Design the sliding weight that reads the last hundredths of a gram on a beam balance; 20,000 a year.

It runs along an aluminium track 3 mm thick and 10.5 mm high. Datum: the track's middle plane and top. At the front, a rail in the top 1 mm stands out to 2.2 mm from the middle. Below it a painted scale, its face 2.1 mm from the middle, reaches from 1 to 8.5 mm down. Its ticks start 1.4 mm down, 1.52 mm apart, the shortest 2.2 mm long. The part must point to one tick, hide none and not scrape the paint.

Shoulders on the track stand 4.5 mm before the zero tick and 7.5 mm past the last. Behind, the room ends 7 mm from the middle plane. It must stay where a finger leaves it and not fall off. Its mass is 0.395 g, and each one is matched to its own beam, so about 5 % of adjustment either way is needed.

At 0.395 g this has to be thin sheet: half-hard stainless 304, 0.25 mm thick, blanked and formed to a U on a multi-slide. Its lips are folded down on the track at fitting, so it cannot come off.

The front lip bears on the rail, clear of the paint. It tapers to a point 0.3 mm wide that ends 2.1 mm below the track's top, on the heads of the ticks, so their lower parts stay visible.

The back stands 0.5 mm off the track. A leaf, 2.4 mm wide and 8.2 mm long, is cut out of it and bent in to bridge that gap and hold by friction. At 3.6° it would reach in 8.2 × sin 3.6° = 0.51 mm and only just touch the track, with no sure grip. So the leaf is bent to 5° before fitting: it reaches in 8.2 × sin 5° = 0.71 mm, and the track springs it back by 0.21 mm, which presses it on with up to 0.7 N. Its grip still has to be tested.

The body is 8.2 mm wide, which leaves 0.4 mm to the shoulder at zero. A tab on one side of the back is drawn 1.6 mm long and is cropped from twice that until the mass is right.

The model, in FreeCAD:

```python
"""Rider."""

import FreeCAD as App
import Part
from FreeCAD import Vector
from math import cos, radians, sin, tan

TRACK_T = 3
TRACKS = {1: (-34, -10.5, 0), 10: (-22.5, -3, 8), 100: (-5, -6.5, 9), 200: (13.5, -6.5, 9)}  # y, bottom, top
RAIL = 0.7
RIDER_W, RIDER_T, RIDER_LIPS, RIDER_SHOULDER, RIDER_POINT = 8.2, 0.25, (2.2, 3.3), 0.5, 0.15
TAB_L, TAB_Z = 1.6, (-9, -2)  # the rider's trim tab, cropped from twice this length until the rider has its mass
RIDER_BACK, LEAF_W, LEAF_L, LEAF_ROOT, LEAF_GAP, LEAF_ANGLE = 2, 2.4, 8.2, -9.7, 0.4, 5  # the leaf is drawn free; the track springs it back by 0.21

# the rider's middle line
half = RIDER_T / 2
front, top, bottom = -TRACK_T / 2 - RAIL - half, TRACKS[1][2] + half, TRACKS[1][1] - 0.3 - half
y = RIDER_BACK + half
tip = top - RIDER_LIPS[0]


def block(x0, x1, y0, y1, z0, z1):
    return Part.makeBox(x1 - x0, y1 - y0, z1 - z0, Vector(x0, y0, z0))


def rounded(grow, radius):
    """A block around the middle line, grown to one face of the sheet."""
    body = block(-RIDER_W / 2, RIDER_W / 2, front - grow, y + grow, bottom - grow, top + grow)
    edges = [e for e in body.Edges if abs(e.tangentAt(e.FirstParameter).x) > 0.9]
    return body.makeFillet(radius, edges)


def leaf():
    """The leaf, bent in from the back."""
    lean = radians(LEAF_ANGLE)
    bend = RIDER_T + half
    inner, outer = bend - half, bend + half
    cy, cz = y - bend, LEAF_ROOT - bend * tan(lean / 2)
    end_y, end_z = y - LEAF_L * sin(lean), LEAF_ROOT + LEAF_L * cos(lean)

    def point(py, pz):
        return Vector(-LEAF_W / 2, py, pz)

    def on_bend(radius, angle):
        return point(cy + radius * cos(angle), cz + radius * sin(angle))

    wire = Part.Wire([
        Part.Arc(on_bend(outer, 0), on_bend(outer, lean / 2), on_bend(outer, lean)).toShape(),
        Part.makePolygon([
            on_bend(outer, lean),
            point(end_y + half * cos(lean), end_z + half * sin(lean)),
            point(end_y - half * cos(lean), end_z - half * sin(lean)),
            on_bend(inner, lean),
        ]),
        Part.Arc(on_bend(inner, lean), on_bend(inner, lean / 2), on_bend(inner, 0)).toShape(),
        Part.makePolygon([
            on_bend(inner, 0),
            point(y - half, LEAF_ROOT - LEAF_GAP),
            point(y + half, LEAF_ROOT - LEAF_GAP),
            on_bend(outer, 0),
        ]),
    ])
    return Part.Face(wire).extrude(Vector(LEAF_W, 0, 0))


# a leaf, cut out of the back and bent in, presses the track's rail against the upper lip
x = LEAF_W / 2 + LEAF_GAP
rider = rounded(half, 2 * RIDER_T).cut(rounded(-half, RIDER_T))
rider = rider.cut(block(-RIDER_W, RIDER_W, front - RIDER_T, front + RIDER_T, bottom + RIDER_LIPS[1], tip))
rider = rider.fuse(block(RIDER_W / 2, RIDER_W / 2 + TAB_L, y - half, y + half, *TAB_Z))
rider = rider.cut(block(-x, x, y - RIDER_T, y + RIDER_T, LEAF_ROOT - LEAF_GAP, LEAF_ROOT + LEAF_L + LEAF_GAP))
rider = rider.fuse(leaf())

for side in 1, -1:  # the upper lip is the index; its point ends on the heads of the ticks
    corner = [(side * RIDER_POINT, tip), (side * RIDER_W / 2, tip), (side * RIDER_W / 2, top - RIDER_SHOULDER)]
    points = [Vector(px, front - RIDER_T, pz) for px, pz in corner]
    face = Part.Face(Part.makePolygon(points + points[:1]))
    rider = rider.cut(face.extrude(Vector(0, 2 * RIDER_T, 0)))

result = rider.removeSplitter()
Part.show(result)
```
